- Lines up nine routed plywood layers while they are glued into a stack.
- Each layer is nominally 12 mm thick but may be 0.5 mm thin. The holes are 6.2 mm and run through all nine.
- It must not stand out at either end, even in the thinnest stack.
- The layers are threaded over it one by one, by hand, with wet glue.
- Once set, the glue between the layers carries the load.
- It stays in the wood for life, outdoors under varnish, and must not rust.
- 120 a year.

Nine sheets make 108 mm, but if all are thin only 103.5 mm. A length of 100 mm stays inside in either case. Beech rod of 6 mm is a stock size; in a 6.2 mm hole it leaves 0.1 mm all round for glue and still lines up the edges. It takes the layers' glue and, unlike a steel pin, can't rust.

I saw it to length and point both ends, from 6 to 4.5 mm over 1.5 mm. The layers then find it easily, and there is no right way up to watch for.

The model, in FreeCAD:

```python
"""Rim dowel."""

import FreeCAD as App
import Part
from FreeCAD import Vector

PLY = 12
RIM_LAYERS = 9
DOWEL_D = 6
DOWEL_LEAD = 1.5
DOWEL_SHORT = 8  # a dowel ends so far inside its hole, as the sheets may be 0.5 thin


def dowel_profile(layers):
    tip, end = DOWEL_D - DOWEL_LEAD, layers * PLY - DOWEL_SHORT
    return [(0, 0), (tip, 0), (DOWEL_D, DOWEL_LEAD), (DOWEL_D, end - DOWEL_LEAD), (tip, end), (0, end)]


layers = RIM_LAYERS
profile = dowel_profile(layers)

points = [Vector(d / 2, 0, z) for d, z in profile]
face = Part.Face(Part.makePolygon(points + [points[0]]))
piece = face.revolve(Vector(0, 0, 0), Vector(0, 0, 1), 360)

result = piece
Part.show(result)
```
